Between each motor of a quadcopter and the flat arm below it there is a gap of 2 mm, set by four metal spacers 6 mm across on a 16 mm circle, through which the screws pass. This part fills the gap, to keep dust and cut grass from packing in under the open windings, and it holds the loose spacers in place while the motor is fitted. The motor's foot is a cross, 24 mm from tip to tip, with four lugs 6.4 mm wide on a round middle of 13 mm. Between the lugs, the rim of the turning bell is 5.3 mm above the arm and the coils are 6.1 mm above it. A 7 mm hole in the arm under the shaft must stay open. The spacers take all the clamping force; 800 a year.

Nothing here carries load, so the part only has to be soft and slightly too thick. I cut it from 3 mm foam sheet. Under the foot, tightening the motor squeezes it to 2 mm, and there it stays pressed against both faces even where they are not quite flat. Between the lugs nothing presses on it, and it stays 3 mm thick. That leaves 2.3 mm open under the bell's rim and 3.1 mm under the coils, so the pad keeps dirt out from under the foot, but dust and short grass can still get in above the foam. The bell needs room to turn, so I leave that slot open; it has to be blown clean after flights in grass.

The four holes are 6 mm, the spacers' own size, so the foam holds them upright during assembly. The middle hole is 7 mm, in line with the one in the arm. That leaves 1.5 mm of foam between the middle hole and each spacer, which is thin but enough for a part that is handled once.

Outside, it is a square of 22.4 mm with 3.2 mm corners. This leaves about 2.5 mm of foam beyond each spacer hole towards the sides. The pad is the same either way up.

The part in build123d (millimetres):

```python
"""Motor pad."""

from math import cos, radians, sin
from build123d import *

SHAFT_RELIEF = 7
MOTOR_PAD_T, MOTOR_PAD_W, MOTOR_PAD_R = 3, 22.4, 3.2  # foam is drawn as cut
SPACER_D = 6
MOTOR_PCD = 16  # the 2207's "16 x 16": four M3 on a 16 mm circle


def both_sides(*places):
    return [(side * x, y) for x, y in places for side in (1, -1)]


def four_corners(place):
    """The places (x, -y), (-x, -y), (x, y) and (-x, y)."""
    return both_sides((place[0], -place[1]), place)


def turned(x, y, angle):
    return x * cos(radians(angle)) - y * sin(radians(angle)), x * sin(radians(angle)) + y * cos(radians(angle))


MOTOR_PLACES = four_corners(turned(MOTOR_PCD / 2, 0, 45))

with BuildPart() as pad:
    with BuildSketch():
        RectangleRounded(MOTOR_PAD_W, MOTOR_PAD_W, MOTOR_PAD_R)
        Circle(SHAFT_RELIEF / 2, mode=Mode.SUBTRACT)
        with Locations(MOTOR_PLACES):
            Circle(SPACER_D / 2, mode=Mode.SUBTRACT)
    extrude(amount=MOTOR_PAD_T)

result = pad.part
```
